- Two of these steer a 3 mm needle in a stereotactic guide, one above the other.
- Each sits in an 8 mm H7 bore with a slit clamp. One holder is 12 mm thick, the other 10.
- The needle must slide freely and stay electrically insulated from the metal holder.
- The upper bush comes down until it touches the lower one, and that ends the depth setting. The needle's tip may lie 100 mm below and should wander by no more than 0.25 mm there.
- Users change bushes by hand for other needle sizes, pushing them out from below.
- Steam sterilising. 40 a year for this size.

PPSU insulates, bears steam and can be turned and reamed, so a new needle size costs only another reamer. The bore is 3.05 mm, 0.05 over the needle.

A 10 mm flange, 1.5 mm thick, rests on the holder and sets the height. The body below it is 13.5 mm long, which leaves 1.5 mm standing out of the thicker holder and 3.5 mm out of the thinner one for a finger.

Length also steadies the needle. With the two bushes touching they guide over 30 mm, so the play allows 0.05 × (½ + 100 / 30) = 0.19 mm at the tip.

The outside is 7.985 mm, a free fit that the clamp closes with little movement. About 2.5 mm of wall separates needle and metal. Over-tightening could still pinch the bore, which has to be tried. A 0.5 mm chamfer at the top leads the needle in.

Bushes for other needles have the same outside. A 2.5 mm needle would also pass through this one, and its tip could then wander by 0.55 × (½ + 100 / 30) = 2.1 mm. So a "3", 2 mm high, is laser-engraved 0.1 mm deep in the flange's top face, and every other size is marked likewise. The mark is sunk, so the upper bush still lands flat on the lower one. It then hides the lower one's mark, which has to be read before the upper bush comes down.

CAD program (CadQuery, mm):

```python
"""Guide bush."""

import cadquery as cq

EDGE = 0.4  # lead-in and broken edges

HOLDER_BORE = 8
INSTRUMENT_D, BUSH_PLAY, BUSH_L, BUSH_FLANGE_D, BUSH_FLANGE_H = 3, 0.05, 13.5, 10, 1.5
BUSH_BORE = INSTRUMENT_D + BUSH_PLAY
# corners (diameter, z) of the turned section
GUIDE_BUSH = [
    (BUSH_BORE, -BUSH_L),
    (HOLDER_BORE - 0.015 - 2 * EDGE, -BUSH_L),
    (HOLDER_BORE - 0.015, -BUSH_L + EDGE),
    (HOLDER_BORE - 0.015, 0),
    (BUSH_FLANGE_D, 0),
    (BUSH_FLANGE_D, BUSH_FLANGE_H - 0.2),
    (BUSH_FLANGE_D - 2 * 0.2, BUSH_FLANGE_H),
    (BUSH_BORE + 2 * 0.5, BUSH_FLANGE_H),
    (BUSH_BORE, BUSH_FLANGE_H - 0.5),
]

MARK_DEPTH = 0.1
MARK_R = (BUSH_BORE + BUSH_FLANGE_D) / 4 + 0.15  # midway between the top face's two chamfers
SIZE_MARK = [(-0.6, 1), (-0.6, 0.7), (0.3, 0.7), (0.3, 0.15), (-0.3, 0.15), (-0.3, -0.15), (0.3, -0.15), (0.3, -0.7),
             (-0.6, -0.7), (-0.6, -1), (0.6, -1), (0.6, 1)]  # a "3"; each needle size has its own

turned = (
    cq.Workplane("XZ")
    .polyline([(d / 2, z) for d, z in GUIDE_BUSH])
    .close()
    .revolve(360, (0, 0, 0), (0, 1, 0))
)
mark = (
    cq.Workplane("XY", origin=(0, -MARK_R, BUSH_FLANGE_H))
    .polyline(SIZE_MARK)
    .close()
    .extrude(MARK_DEPTH, both=True)
)

result = turned.cut(mark)
```
